The outer face of a robot's wheel, which also holds the tyre's outer bead on the rim. Datum: the rim's outer end, on the axle; depths run inward.

The rim's barrel is 116 mm outside and 110 mm inside. Four keys on its inner wall, 3 mm wide and 4 mm high, start at depth 1. The tyre's bead lies round the barrel, out to about 131 mm, and stands 0.2 mm proud of its end. In the middle a metal hub offers a 30 mm shoulder at depth 11 and a 24 mm pilot that ends at depth 6. On the pilot's end go a 28 × 2.5 mm washer and the axle's nut, tightened to 25 N m.

In a skidding turn the tyre pulls sideways with up to 125 N. Wheel torque goes through the rim. Wet litter and ammonia; the face must wipe clean. 80 a year.

Only the bead's side pull reaches this piece, so a PETG print is strong enough, and 80 a year don't pay for a mould.

The disc is 130 mm across and 4 mm thick, and overlaps the bead by 7 mm all round. A ring 109.5 mm across and 6 mm deep centres it in the rim. Four slots, 3.6 mm wide, take the rim's keys, so it can't creep round. A 36 mm boss reaches in to the hub's shoulder.

The nut's load mustn't crush plastic. The metal pilot takes the force, while the washer's rim keeps the disc on. A ledge between washer and shoulder as thick as the pilot is long, 5 mm, won't do: printed over a support it can come out 0.2 mm thicker. The washer then bears on plastic first: 25 N m on the M14 thread pull with about 25 / (0.2 × 0.014) = 8.9 kN, which is 59 MPa on the ledge's 152 mm², and PETG yields at about 50 MPa. So the recess is 10.2 mm deep, which leaves a ledge of 4.8 mm, at worst level with the pilot; the bead, 0.2 mm proud, takes up the play. The washer lies in a 29 mm recess. Round the 21 mm nut this leaves a groove 7.7 mm deep and up to 4 mm wide, which doesn't wipe clean, so it is filled with neutral silicone, flush with the face, once the nut is tight. To take the wheel off, the silicone is cut out, and it is renewed afterwards.

Eight ribs, 3 × 3 mm, stiffen the back. It prints on its plain outer face, with a support in the recess.

The model, in CadQuery:

```python
"""Hub disc. The wheel's plain outer face, which holds the tyre's outer bead; origin on that face, 4 mm outside the rim's end, with z outward.
DISC_FACE, HUB_SHOULDER_X and HUB_END are measured along the axle from the robot's middle."""

import cadquery as cq

DISC_D, DISC_T, DISC_FACE = 130, 4, 283
RIM_D = 116
RIM_WALL = 3
RIM_RIBS = 8
HUB_SHOULDER_X = 268
HUB_END = 273
HUB_PILOT_D = 24
WASHER_D = 28
LEDGE_PLAY = 0.2  # the ledge under the washer is so much thinner than the hub's pilot is long


def spin(points):
    """Revolves a half section of (diameter, z) points about Z."""
    return cq.Workplane("XZ").polyline([(d / 2, z) for d, z in points]).close().revolve(360, (0, 0, 0), (0, 1, 0))


spigot, boss, recess = RIM_D - 2 * RIM_WALL - 0.5, DISC_FACE - HUB_SHOULDER_X, DISC_FACE - HUB_END + LEDGE_PLAY
disc = spin([(WASHER_D + 1, 0), (DISC_D - 1.6, 0), (DISC_D, -0.8), (DISC_D, -DISC_T), (spigot, -DISC_T), (spigot, -9), (spigot - 1.5, -10), (spigot - 6, -10),
             (spigot - 6, -DISC_T), (36, -DISC_T), (36, -boss), (HUB_PILOT_D + 0.3, -boss), (HUB_PILOT_D + 0.3, -recess), (WASHER_D + 1, -recess)])

back = cq.Workplane("XY", origin=(0, 0, -DISC_T))
ribs = back.polarArray(spigot / 4 + 7.5, 22.5, 360, RIM_RIBS).rect(spigot / 2 - 19, RIM_WALL).extrude(-3)
notches = back.polarArray(spigot / 2 - 1.5, 0, 360, 4).rect(6, RIM_WALL + 0.6).extrude(-6)

result = disc.union(ribs).cut(notches)
```
